We need a soft cover for a steel hand-tool handle that is squeezed with up to 400 N, often in wet gloves. It must not creep or pull off.

The handle is a plated channel of 2 mm steel, open toward the fingers. From its pivot, x runs along the handle and z toward the palm:

- Width 15.4 mm outside; corner radii 6.5 mm outside and 4.5 mm inside.
- Back's outer face at z 23.8, sloping down 5° beyond x 117; the handle ends at x 135.5.
- Open edges at z 7.7 at x 23, rising to z 10.3 at x 117, then curving up through z 12.4 at x 126 to meet the back at the handle's end.
- Five 3 mm holes through the back, at x 45, 65, 85, 105 and 125, free for your use.
- A spring foot rubs on the channel's floor up to x 25; keep that bare.

The tool's pouch leaves 9 mm beyond the handle's end. Volume is 40,000 a year.

A cover that only wraps the outside could peel at the channel's edges, so this one lines the inside too. It is TPE, moulded directly over the plated handle.

- **Lock:** the inner and outer skins join through the holes at x 45, 85 and 105, so a pull has to shear those plugs.
- **Support in the mould:** core pins carry the handle at the other two holes, x 65 and 125, and leave 6 mm openings in the inner skin. A 2.5 mm pin at x 130 holds the tip down and leaves its mark outside.
- **Skin:** it starts at x 26, clear of the spring foot, at 0.8 mm. It steps to 1.2 mm at x 32 and 1.6 mm at x 38.5. The bare steel ahead gives the mould a face to shut on.
- **Ends and edges:** it closes over the tip at about x 137, inside the pouch's limit. The rims are rounded for the fingers, and the sides have 1° of draft.

The model, in FreeCAD:

```python
"""Grip."""

import FreeCAD as App
import Part
from FreeCAD import Vector
from math import radians, sin, tan


def slope(angle):
    return tan(radians(angle))


def rounded_line(plane, points, closed=False):
    """A wire on the plane (origin, x and y direction) through (x, y) or (x, y, corner radius)."""
    origin, x_dir, y_dir = plane

    def at(point):
        return origin + x_dir * point[0] + y_dir * point[1]

    edges, last = [], at(points[0])
    for before, point, after in zip(points, points[1:], points[2:] + points[:1]):
        corner = at(point)
        if len(point) == 2:
            edges.append(Part.LineSegment(last, corner).toShape())
            last = corner
            continue
        r = point[2]
        back = (at(before) - corner).normalize()
        ahead = (at(after) - corner).normalize()
        half = back.getAngle(ahead) / 2
        start = corner + back * (r / tan(half))
        middle = corner + (back + ahead).normalize() * (r / sin(half) - r)
        end = corner + ahead * (r / tan(half))
        edges.append(Part.LineSegment(last, start).toShape())
        edges.append(Part.Arc(start, middle, end).toShape())
        last = end
    if closed:
        edges.append(Part.LineSegment(last, at(points[0])).toShape())
    return Part.Wire(edges)


NECK_WIDTH = 11
SHEET, BEND_R, CHANNEL = 2, 4.5, NECK_WIDTH + 0.4
WALL = CHANNEL / 2 + SHEET
SPINE, HANDLE_END = 23.8, 135.5
KNEE, KNEE_ANGLE, KNEE_R = 22, 13, 50
DROOP, DROOP_ANGLE, DROOP_R = 117, 5, 200
RIM_FRONT, RIM_WAIST, RIM_REAR = (12, 6), (23, 7.7, 35), (126, 10.5, 22)
LAYERS = [(26, 0.8), (32, 1.2), (38.5, 1.6)]  # where each coat starts, and the skin's thickness from there on
GRIP_DRAFT = 1
ANCHOR_D, ANCHORS = 3, [45 + 20 * i for i in range(5)]  # holes in the channel's back, through which the skins join
PAD_D, PADS = 6, ANCHORS[1::3]  # at these two, the mould's core pins carry the handle and enter its holes
PIN_D, PIN_AT = 2.5, 130  # a pin of the cavity holds the handle's tip down on them and leaves its mark

SIDE_VIEW = (Vector(0, 0, 0), Vector(1, 0, 0), Vector(0, 0, 1))


def spine_z(x):
    """The height of the channel's back."""
    return SPINE + max(KNEE - x, 0) * slope(KNEE_ANGLE) - max(x - DROOP, 0) * slope(DROOP_ANGLE)


def arch(out, draft=0):
    """All that lies inside a face that runs so far outside the channel's outer face."""
    half, radius, depth = WALL + out, BEND_R + SHEET + out, 55
    top, wide = half - radius * slope(draft), half + (depth - radius) * slope(draft)
    front, end = -20, HANDLE_END + 10
    spine = rounded_line(SIDE_VIEW, [
        (front, spine_z(front)), (KNEE, spine_z(KNEE), KNEE_R), (DROOP, spine_z(DROOP), DROOP_R), (end, spine_z(end))])
    section = (Vector(front, 0, spine_z(front)), Vector(0, 1, 0), Vector(slope(KNEE_ANGLE), 0, 1).normalize())
    profile = rounded_line(
        section,
        [(-wide, out - depth), (wide, out - depth), (top, out, radius), (-top, out, radius)],
        closed=True)
    return spine.makePipeShell([profile], True, False)


def shank_outline(skin):
    """The side view of the handle behind its ear, or of a skin of that thickness on it."""
    tip = (HANDLE_END, spine_z(HANDLE_END) - SHEET, 3)
    side = Part.Face(rounded_line(SIDE_VIEW, [
        RIM_FRONT, RIM_WAIST, RIM_REAR, tip, (HANDLE_END, 2 * SPINE), (RIM_FRONT[0], 2 * SPINE)], closed=True))
    return side.makeOffset2D(skin) if skin else side


def shank(skin, draft=0):
    """The handle behind its ear, thickened by a skin on all sides."""
    side = shank_outline(skin).translated(Vector(0, -2 * WALL, 0)).extrude(Vector(0, 4 * WALL, 0))
    return arch(skin, draft).cut(arch(-SHEET - skin, draft)).common(side)


def make_handle():
    """The handle behind its ear, with the anchor holes."""
    holes = [Part.makeCylinder(ANCHOR_D / 2, 2 * SPINE, Vector(x, 0, 0)) for x in ANCHORS]
    return shank(0).cut(holes)


def middle_normal(face):
    u0, u1, v0, v1 = face.ParameterRange
    return face.normalAt((u0 + u1) / 2, (v0 + v1) / 2)


def grip_layer(start, skin):
    behind = Part.makeBox(200, 200, 200, Vector(start, -100, -100))
    layer = shank(skin, GRIP_DRAFT).common(behind)
    rim = [f for f in layer.Faces
           if abs((n := middle_normal(f)).y) < 1e-6 and n.x > 1e-6 and n.z < 1e-6]
    edges = [e for face in rim for e in face.Edges if e.CenterOfMass.x > start + 0.1]
    outer = [e for e in edges if sum(e.isSame(other) for other in edges) == 1]
    return layer.makeFillet(skin, outer)


grip = grip_layer(*LAYERS[0])
for start, skin in LAYERS[1:]:
    grip = grip.fuse(grip_layer(start, skin))
grip = grip.cut(make_handle())

# The pins on which the handle lies in the mould. Their tips reach into its back.
for x in PADS:
    grip = grip.cut(Part.makeCylinder(PAD_D / 2, 3 * SHEET, Vector(x, 0, spine_z(x) - 0.7), Vector(0, 0, -1)))

grip = grip.cut(Part.makeCylinder(PIN_D / 2, 2 * SHEET, Vector(PIN_AT, 0, spine_z(PIN_AT) - SHEET / 2)))

result = grip.removeSplitter()
Part.show(result)
```
